- Idle roller at the tail of a treadmill, round which the walking belt returns.
- Datum: the machine's centreline and the roller's axis.
- Belt: 466 mm wide, 1.6 mm thick, centred, wandering a few millimetres either way.
- Turns on a fixed 17 mm axle in two 6203 ball bearings (40 mm outside, 12 wide).
- 8 mm tension bolts cross the axle at 257 mm each side; the roller must end short of them.
- The platform's end is 28 mm ahead of the axis, and belt and roller together must clear it.
- Belt pull about 800 N in all. A runner may also land on the roller: 3,340 N at the middle.
- Up to 1,800 rpm. 30,000 a year.

A stray footfall is the load that counts. Steel tube of 45 x 3 mm has a section modulus of 3,900 mm³. With the bearings 482 mm apart, 3,340 N at the middle gives 402 N·m and 103 MPa, which mild steel takes. With the belt on, the radius is 24.1 mm, so the platform's end is cleared by almost 4.

I make it 496 mm long. That leaves the belt 15 mm on each side to wander and ends 5 mm short of the tension bolts.

Each end is faced and bored to 39.98 mm, a light press for the bearing's outer ring. The seat is 13 mm deep, so the ring sits 1 mm inside, at the step to the 39 mm bore. That step is only 0.49 mm high and the ring's corner is rounded by at least 0.6 mm, so the step catches the corner and not the ring's face. The press tool must therefore stop on the roller's end to set the 1 mm. Small chamfers lead it in. The roller is straight, not crowned, because the tension bolts steer the belt by skewing the axle. The outside is zinc plated with the seats masked.

CAD program (FreeCAD, mm):

```python
"""Rear roller. Its axis is z and one end lies at z = 0, so the machine's centreline is at z = 248."""

import FreeCAD as App
import Part
from FreeCAD import Vector

BEARING_W = 12
BEARING_SEAT = 39.98
ROLLER_TUBE = (45, 3, 496)


d, wall, length = ROLLER_TUBE
end = [
    (d / 2 - 0.5, 0),
    (BEARING_SEAT / 2 + 0.5, 0),
    (BEARING_SEAT / 2, 0.5),
    (BEARING_SEAT / 2, BEARING_W + 1),
    (d / 2 - wall, BEARING_W + 1),
]

profile = [(d / 2, 0.5), *end, *[(r, length - z) for r, z in reversed(end)], (d / 2, length - 0.5)]
points = [Vector(r, 0, z) for r, z in profile]
face = Part.Face(Part.makePolygon(points + points[:1]))

result = face.revolve(Vector(0, 0, 0), Vector(0, 0, 1), 360)
Part.show(result)
```
